The right hood of a robot's body ends in front in a sloping face. This sheet closes it, above a lamp housing and beside the channel in which the arm moves.

Distances to the right are from the machine's middle; the rest run up the slope from its lower edge, in mm.

- The slope is 677 long and rises at 20.4°.
- The hood's side is 800 out. It rolls into the roof with a radius of 150, so the slope cuts through that curve from 247 upward.
- The lamp housing's inner wall is 324 out and must be covered at its upper edge. The arm's hoses pass in the channel, so no raw edge may face them.
- The housing has M6 nuts at 390.5 and 730.5 out, 30 up the slope.
- Rain and falling grit; 40 a year.

Water should run off and hoses should slide past, so the face is one smooth sheet with a single fold. It is laser-cut from 3 mm S235, folded once and painted.

A flat plane cuts a rolled corner of 150 mm radius in an ellipse. So the outer edge runs straight for the first 247 mm and then curves inward along a quarter ellipse, 150 mm across and 431 mm up the slope. The sheet then lies on the hood's cut edge, its outline follows the skin, and it can be welded to it along the whole edge. Where the slope meets the roof, the sheet stands 2.8 mm proud; the weld fills this step out to a ramp.

Toward the channel the sheet reaches in to 318 mm from the middle and turns down in a lip 35 mm deep. The lip hangs 3 mm clear of the lamp housing's wall, covers its upper edge, stiffens the sheet, and shows the hoses a rounded fold. Two 6.6 mm holes near the lower edge meet the housing's nuts and tie hood and housing together.

CAD program (CadQuery, mm):

```python
"""Slope right."""

import cadquery as cq

CLEARANCE = {4: 4.5, 6: 6.6, 8: 9, 10: 11, 12: 13.5, 16: 17.5, 20: 22}
BODY_HALF, CHANNEL_HALF, ROOF_Z, SHOULDER_R, SKIN = 800, 324, 1730, 150, 3
HOOD_FRONT = -725
CREST_Y = -90
POD_TOP = 1494
SLOPE_SCREWS_X, SLOPE_SCREW_UP = (-170, 170), 30  # from the lamp housing's middle, and up the slope

INSIDE_HALF = BODY_HALF - SKIN
POD_X = (INSIDE_HALF + CHANNEL_HALF) / 2
SLOPE = complex(CREST_Y - HOOD_FRONT, ROOF_Z - POD_TOP)
SLOPE_L, SLOPE_WAY = abs(SLOPE), SLOPE / abs(SLOPE)


def make_slope_left():
    """The sloping front of the hood, with a lip along the channel. Y is its thickness, and -Z runs up the slope."""
    lip, start = CHANNEL_HALF - 2 * SKIN, (ROOF_Z - SHOULDER_R - POD_TOP) / SLOPE_WAY.imag
    sheet = (
        cq.Workplane("XY", origin=(0, 0, -SLOPE_L))
        .polyline([
            (BODY_HALF, SKIN), (lip, SKIN), (lip, -32),
            (lip + SKIN, -32), (lip + SKIN, 0), (BODY_HALF, 0),
        ])
        .close()
        .extrude(SLOPE_L)
        .edges(cq.selectors.NearestToPointSelector((lip, SKIN, -SLOPE_L / 2)))
        .fillet(2 * SKIN)
        .edges(cq.selectors.NearestToPointSelector((lip + SKIN, 0, -SLOPE_L / 2)))
        .fillet(SKIN)
    )
    shoulder = (
        cq.Workplane("XZ", origin=(BODY_HALF - SHOULDER_R, 10, -start))
        .ellipse(SHOULDER_R, SLOPE_L - start)
        .extrude(20)
    )
    corner = (
        cq.Workplane("XZ", origin=(BODY_HALF - SHOULDER_R, 10, -SLOPE_L - 10))
        .rect(SHOULDER_R + 10, SLOPE_L + 10 - start, centered=False)
        .extrude(20)
        .cut(shoulder)
    )
    screws = (
        cq.Workplane("XZ", origin=(POD_X, 0, -SLOPE_SCREW_UP))
        .pushPoints([(x, 0) for x in SLOPE_SCREWS_X])
        .circle(CLEARANCE[6] / 2)
        .extrude(-SKIN)
    )
    return sheet.cut(corner).cut(screws)


result = make_slope_left().mirror("YZ")
```
